Castings are lifted by hand past the two posts of a safety light curtain, and a knock could shift its optics. Each post needs a shield in front, over at least 600 mm of its 710 mm height, on the left and on the right: 24 a year. Measure from the inner front corner of the guard's upright. The post's casing lies 5.5 to 40.5 mm inward of the upright and 17 to 39 mm behind its front; its beams run inward, 28 mm behind the front, and must stay free. The upright's inner face has a slot for M5 nuts, 20 mm behind the front. Brackets hold the casing at both ends.

An angle does it: one leg lies on the upright's inner face, the other stands in front of the casing. I laser-cut it from 2 mm DC01 and fold it once.

Only 5.5 mm lie between upright and casing. The sheet takes 2 mm and an M5 button head 2.75 mm, which leaves 0.75 mm; 3 mm sheet or a cap screw would touch the casing.

The front leg is 57 mm wide and so reaches 16.5 mm beyond the casing. It stands 14 mm in front of it, room to bend without passing on a knock, and well clear of the beams. The side leg is 36 mm deep.

The shield is 648 mm long and stays between the end brackets. Two 5.5 mm holes, 490 mm apart, lie evenly about the middle, so the same piece turned over fits the other side. The front leg's free corners are rounded to 6 mm, as hands pass here.

The model, in build123d:

```python
"""Curtain shield, as it stands on the right. x = 0 is the upright's inner face, with the beams toward -x; y = 0 lies 1 mm behind the upright's front, and y runs to the rear; z = 0 is the middle of the shield's length."""

from build123d import *

BASE_D = 800
PROFILE = 40
STRIP_W = 57
STRIP_LEG = 36
STRIP_H = 648
STRIP_T = 2
STRIP_Y = -399
STRIP_SCREWS = 490
GUARD_Y = (BASE_D - PROFILE) / 2
CLEAR = {3: 3.4, 4: 4.5, 5: 5.5, 6: 6.6, 8: 9, 10: 11, 12: 13.5}
HIGH = (Align.CENTER, Align.CENTER, Align.MAX)
UP = (0, 0, 1)
RIGHT = (1, 0, 0)
SIDES = (-1, 1)


def spot(x, y, z, way=UP):
    """A place whose z axis points along way: out of a hole, or toward a screw's head."""
    return Plane((x, y, z), x_dir=(0, way[0], 0) if way[0] else (-way[1] or 1, 0, 0), z_dir=way).location


def on(points, z=0, way=UP):
    return [spot(x, y, z, way) for x, y in points]


def pair(w, h=0, x=0, y=0):
    return [(x + s * w / 2, y + s * h / 2) for s in SIDES]


def within(frames, places):
    return [frame * place for frame in frames for place in places]


def drilled(d, depth, places):
    with Locations(*places):
        Cylinder(d / 2, depth, align=HIGH, mode=Mode.SUBTRACT)


def bent_section(plane, t, *points):
    """The edge of a sheet that is bent square along this middle line, with inside radius t."""
    line = [Vector(p) for p in points]
    sides = [Vector(0, 0, 1).cross(b - a).normalized() * t / 2 for a, b in zip(line, line[1:])]
    shifts = [sides[0], *(a + b for a, b in zip(sides, sides[1:])), sides[-1]]
    with BuildSketch(plane) as section:
        Polygon(*[p - s for p, s in zip(line, shifts)], *[p + s for p, s in zip(line, shifts)][::-1], align=None)
        for k in range(1, len(line) - 1):
            turn = 1 if sides[k - 1].cross(sides[k]).Z > 0 else -1
            for way, radius in ((turn, t), (-turn, 2 * t)):
                fillet(section.vertices().sort_by_distance(line[k] + shifts[k] * way)[0], radius)
    return section.sketch


t = STRIP_T / 2
with BuildPart() as shield:
    extrude(bent_section(Plane.XY, STRIP_T, (-t, STRIP_LEG), (-t, t), (-STRIP_W, t)), amount=STRIP_H / 2, both=True)
    fillet(shield.edges().filter_by(Axis.Y).group_by(Axis.X)[0], 6)
    drilled(CLEAR[5], STRIP_T, within([spot(0, -GUARD_Y - STRIP_Y, 0, RIGHT)], on(pair(0, STRIP_SCREWS))))

result = shield.part
```
